A small mowing robot has a light tube along each side, 5 mm in diameter and 5.6 g, and needs something to hold each end of it: 20 holders a year. Take the datum on the deck's top, under the middle of the 10 mm square frame tube that lies there; the rail runs at right angles to that tube, 37.5 mm up, and ends 3 mm inboard of the datum. A steering servo stands close beside the tube: its side is 7.5 mm inboard of the datum and its top 32 mm above the deck. One M3 bolt can pass down through the middle of the frame tube and the deck, and the only loads are the rail's weight and knocks in handling, outdoors.

The post sits astride the frame tube like a saddle, so one bolt is enough: the 10.4 mm slot stops it from turning. Its walls are 1.8 mm and its top 2 mm thick; the bolt clamps the top onto the tube.

A stem 4 mm thick rises on the inboard side to a round head 10 mm long. The stem passes the servo's side, and the head its top, with 0.5 mm to spare. The head's 5.4 mm bore leaves 0.2 mm all round for glue, and the rail ends flush with its outer face. The stem's outer face has a shallow recess.

It is printed in PETG on its side, so the layers run up the stem and a knock on the rail doesn't peel them apart. Head, stem and saddle are all 10 mm wide; the round head needs a little support from the bed. PLA is wrong for the outdoors: it softens at about 60 °C, which a dark part can reach in summer sun, and a knock would then bend the stem. PETG keeps its shape to about 80 °C.

The part in build123d (millimetres):

```python
"""Rail post, printed in PETG. Stands on the deck astride the end tube; +Y is toward the middle of the robot."""

from build123d import *

M3_CLEAR = 3.4
PRINT_PLAY = 0.4
TUBE = 10
RAIL_H = 37.5
RAIL_D = 5
POST_W, POST_WALL, POST_TOP, POST_STEM, POST_HEAD_L = 10, 2, 2, 4, 10
POST_RECESS, POST_RECESS_Z = (7.5, 18, 1), 22.5

back = TUBE / 2 + POST_WALL
with BuildPart() as post:
    with BuildSketch(Plane.YZ):
        Rectangle(2 * back, TUBE + POST_TOP, align=(Align.CENTER, Align.MIN))
        with Locations((back, 0)):
            Rectangle(POST_STEM, RAIL_H, align=(Align.MAX, Align.MIN))
        Rectangle(TUBE + PRINT_PLAY, TUBE, align=(Align.CENTER, Align.MIN), mode=Mode.SUBTRACT)
    extrude(amount=POST_W / 2, both=True)
    with BuildSketch(Plane.XZ.offset(POST_STEM - back)):
        with Locations((0, RAIL_H)):
            Circle(POST_W / 2)
    extrude(amount=-POST_HEAD_L)
    with BuildSketch(Plane.XZ.offset(POST_STEM - back)):
        with Locations((0, POST_RECESS_Z)):
            Rectangle(*POST_RECESS[:2])
    extrude(amount=-POST_RECESS[2], taper=45, mode=Mode.SUBTRACT)
    with Locations((0, 0, RAIL_H)):
        Cylinder((RAIL_D + PRINT_PLAY) / 2, 4 * POST_HEAD_L, rotation=(90, 0, 0), mode=Mode.SUBTRACT)
    with Locations((0, 0, TUBE + POST_TOP)):
        Hole(M3_CLEAR / 2, POST_TOP)

result = post.part
```
